On top of a drone, a round satellite receiver with a compass needs a platform above the flight controller. The platform rests on four M3 standoffs at x = ±43.5, y = ±60 mm from the drone's centre and carries the receiver's housing, whose flat foot is 76 mm across and takes four 2.9 mm tapping screws from below on a 31 mm radius at 45°; the receiver's lead, with a plug that needs a 13 × 6 mm opening, goes down at y = 29. Rotor tips sweep to 112 mm from the centre at this height, the compass must have no magnetic or current-carrying parts near it, and the yearly need is 200.

The compass rules out steel in the platform, and the load is only a light receiver. Sintered PA12 suits both, and 200 a year don't pay for a mould.

The plate is 6 mm thick and about 125 mm wide. Its corners stay within 87 mm of the centre, at least 25 mm inside the rotor tips. Its upper edge has a 1.5 mm chamfer.

A raised seat lifts the housing 3.5 mm above the plate. It is hollow from below, 72 mm across, with a 2 mm skin on top. The four screws reach the housing through that skin, and their heads stay up inside the hollow. Two pockets, 60 × 14 mm and 4 mm deep, save more weight.

At the standoffs the screw heads sink 2 mm, with 4 mm of nylon under them. The slot for the lead is 13 × 6 mm, as its plug needs. Four small slots stand around the seat.

The model, in CadQuery:

```python
"""Deck."""

import math
import cadquery as cq

M3_CLEAR = 3.2
HEAD_ROOM = 6.2
DECK_POST = (43.5, 60)
DECK_T = 6
DECK_EDGE = 1.5
DECK_SKIN = 2
DECK_SCREW_SINK = 2
DECK_POCKET, DECK_POCKET_PITCH, PUCK_LEAD_SLOT = (60, 14), 92, (13, 6)  # the slot passes a 6-way JST GH plug
DECK_CORNERS = [(18, -60), (48, -68), (63, -55), (61, -47), (47, -35), (41, -14), (41, 24), (51, 60), (49, 71), (38, 72), (20, 56)]
CRADLE_D, CRADLE_H, CRADLE_SLOT, CRADLE_SLOT_AT = (92, 78), 3.5, (4.5, 6), (29, 33)
PUCK_SCREW_R = 31
PUCK_LEAD = (0, 29)


def four(x, y):
    return [(x, y), (-x, y), (-x, -y), (x, -y)]


def polar(r, angle):
    return r * math.cos(math.radians(angle)), r * math.sin(math.radians(angle))


PUCK_HOLES = [polar(PUCK_SCREW_R, a) for a in (45, 135, 225, 315)]

outline = (
    cq.Sketch()
    .polygon([*DECK_CORNERS, *[(-x, y) for x, y in DECK_CORNERS[::-1]], DECK_CORNERS[0]])
    .vertices()
    .fillet(5)
    .reset()
)
deck = cq.Workplane("XY").placeSketch(outline).extrude(DECK_T).faces(">Z").edges().chamfer(DECK_EDGE)

cone = cq.Solid.makeCone(
    CRADLE_D[0] / 2 - 5.5,
    CRADLE_D[1] / 2,
    CRADLE_H + DECK_EDGE,
    pnt=cq.Vector(0, 0, DECK_T - DECK_EDGE),
)
cradle_foot = cq.Sketch().rect(CRADLE_D[1] - 0.5, CRADLE_D[0] + 8).vertices().fillet(24).reset()
cradle_rim = (
    cq.Sketch()
    .rect(CRADLE_D[1] - 2, CRADLE_D[1] - 2)
    .vertices()
    .fillet(CRADLE_D[1] / 2 - 4)
    .reset()
)
cradle = (
    cq.Workplane("XY", origin=(0, 0, DECK_T))
    .placeSketch(cradle_foot, cradle_rim.moved(cq.Location(cq.Vector(0, 0, CRADLE_H))))
    .loft()
)
deck = deck.union(cq.Workplane(obj=cone)).union(cradle)

deck = (
    deck.cut(cq.Workplane("XY").circle(CRADLE_D[1] / 2 - 3).extrude(DECK_T + CRADLE_H - DECK_SKIN))
    .cut(
        cq.Workplane("XY")
        .rarray(1, DECK_POCKET_PITCH, 1, 2)
        .rect(*DECK_POCKET)
        .extrude(DECK_T - DECK_SKIN)
    )
    .cut(
        cq.Workplane("XY")
        .pushPoints(four(*CRADLE_SLOT_AT))
        .rect(*CRADLE_SLOT)
        .extrude(15, both=True)
    )
    .copyWorkplane(cq.Workplane("XY", origin=(0, 0, DECK_T)))
    .pushPoints(four(*DECK_POST))
    .cboreHole(M3_CLEAR, HEAD_ROOM + 0.5, DECK_SCREW_SINK, DECK_T)
    .copyWorkplane(cq.Workplane("XY", origin=(0, 0, DECK_T + CRADLE_H)))
    .pushPoints(PUCK_HOLES)
    .hole(M3_CLEAR, DECK_T)
    .cut(
        cq.Workplane("XY")
        .pushPoints([PUCK_LEAD])
        .slot2D(*PUCK_LEAD_SLOT)
        .extrude(DECK_T + CRADLE_H)
    )
)

result = deck
```
